- A long control rod runs inside a stainless tube in a helicopter's mast. These guides stop the rod from bowing under load.
- Tube bore: 26 mm. The guides sit 353 mm apart and must stay where they are put.
- Rod: 22 mm across. It moves 5.9 mm up and down, driven by rockers that hold it 22 mm from their pivots and tilt 15.5° each way. They also shift the whole rod sideways by up to 0.8 mm. That shift must stay free.
- Side load: up to 0.8 kN on one guide when the servos stall.
- No access for grease after assembly; -20 to +40 °C outside. The lowest guide sits inside the main gearbox, which can reach 100 °C.
- Quantity: 36 a year.

The sideways shift decides the bore. The rockers move the rod by 22 × (1 - cos 15.5°) = 0.8 mm, so a close bush would jam it. A bore of 23.8 mm leaves 0.9 mm all round. The rod moves freely, and meets the guide once it has bowed 0.9 mm, or up to 1.7 mm when the rockers have shifted it to the other side.

Outside, the ring is 26.08 mm for a 26 mm tube. That light press holds it at room temperature, and takes at most 0.04 mm off the clearance on each side. At -20 °C acetal shrinks about 0.1 mm more than the tube. That is more than the 0.08 mm of press, so with the press alone the guide would come loose in frost and could slide along the tube. The lowest guide also loses press in the gearbox's heat, where acetal creeps.

So the guide has two opposite holes of 3.2 mm through its wall at mid-length, for two M3 x 3 set screws in the tube's 2 mm wall, flush outside and with thread lock. Their tips reach 1 mm into the guide's 1.1 mm wall. They go in square to the rod's sideways shift, where the rod stays clear of them. In frost the guide is 0.1 - 0.08 = 0.02 mm loose, so the tips stay in their holes and hold it. The rod can drag it along with about 0.2 × 800 = 160 N. The screws' ends are chamfered, so only about 0.5 mm of each tip bears at its full 3 mm. Both tips together bear on about 2 × 0.5 × 3 = 3 mm², which makes 53 MPa, four fifths of acetal's yield. The same side load also presses the guide against the tube, which helps where the gearbox's heat weakens it.

The tube's designer is asked for two opposite M3 holes at the middle of each guide. A tapered pin through them lines the guide up before the screws go in. At the middle guide the screws go in before the bronze ring is glued round the tube there.

It is 20 mm long, so the stall load is 800 / 20 = 40 N per mm. The bore is 1.8 mm wider than the rod, so the rod bears only on a strip about 3 mm wide, with a peak of 2 × 40 / (π × 1.5) = 17 MPa. Acetal yields at about 65 MPa, so it bears this. In the gearbox's heat it is weaker, but also softer, so the strip widens and the peak falls. Acetal also slides on steel without grease.

At this number it is turned from rod, and both holes are drilled in one pass. Small edge breaks help it into the tube.

The part in CadQuery (millimetres):

```python
"""Rod guide."""

import cadquery as cq

TUBE_D = 30
TUBE_WALL = 2
ROD_D = 22
GUIDE_LONG = 20
SCREW_HOLE = 3.2  # for the tips of two M3 set screws in the tube's wall


def make_rod_guide():
    guide = (
        cq.Workplane("XY")
        .circle((TUBE_D - 2 * TUBE_WALL + 0.08) / 2)
        .circle((ROD_D + 1.8) / 2)
        .extrude(GUIDE_LONG)
        .faces("|Z")
        .edges()
        .chamfer(0.3)
    )
    screw_holes = (
        cq.Workplane("YZ", origin=(0, 0, GUIDE_LONG / 2))
        .circle(SCREW_HOLE / 2)
        .extrude(TUBE_D / 2, both=True)
    )  # along x; the rod shifts along y
    return guide.cut(screw_holes)


result = make_rod_guide()
```
